A front wheel of our small robot must spin freely on an M2 screw that is tightened hard. Design what lies between the two.

Measure from the underside of the screw's head, which is 4 across. The nut that the screw pulls against is 4 across flats and closes the stack at the other end. The plastic wheel, hub included, is 3.5 long and has a reamed bore of 3.0. It carries about 0.3 N, turns at some 240 rpm, and gets an occasional push of 10 N from a hand. The screw may clamp with up to 400 N. Dry indoor use; two a year.

The screw's clamping force must bypass the wheel, so the sleeve is a hard spacer and the journal at once. It is 3.8 long against the wheel's 3.5. However tight the screw is, the wheel keeps 0.3 of end play.

The outside is 2.9 in the 3.0 bore, and the inside is 2.1 to slip over M2. That leaves a wall of 0.4 and a section of 3.1 mm². At 400 N it bears about 130 MPa, and about 180 MPa at the chamfered end, where 2.3 mm² is left. Free-cutting brass takes that and a plastic sleeve wouldn't. Brass also gives the plastic wheel a smooth surface to run on.

I turn it from C360 bar. One outer edge has a 0.1 chamfer, to lead the wheel on.

The model, in build123d:

```python
"""Wheel sleeve. z = 0 is the end at the screw's head; the chamfered end meets the nut."""

from build123d import *

front_wheel_t = 2.2
front_hub_l = 1.3
sleeve_d = 2.9
sleeve_bore = 2.1
end_play = 0.3
sleeve_l = front_wheel_t + front_hub_l + end_play


def outline(plane, points):
    """A closed polygon on a plane."""
    return plane * Face(Wire.make_polygon(points))


def turned(points):
    """A half section of (radius, z) points, for a revolve about z."""
    return outline(Plane.XZ, points)


r = sleeve_d / 2
with BuildPart() as sleeve:
    revolve(turned([(0, 0), (r, 0), (r, sleeve_l - 0.1), (r - 0.1, sleeve_l), (0, sleeve_l)]), Axis.Z)
    Hole(sleeve_bore / 2)

result = sleeve.part
```
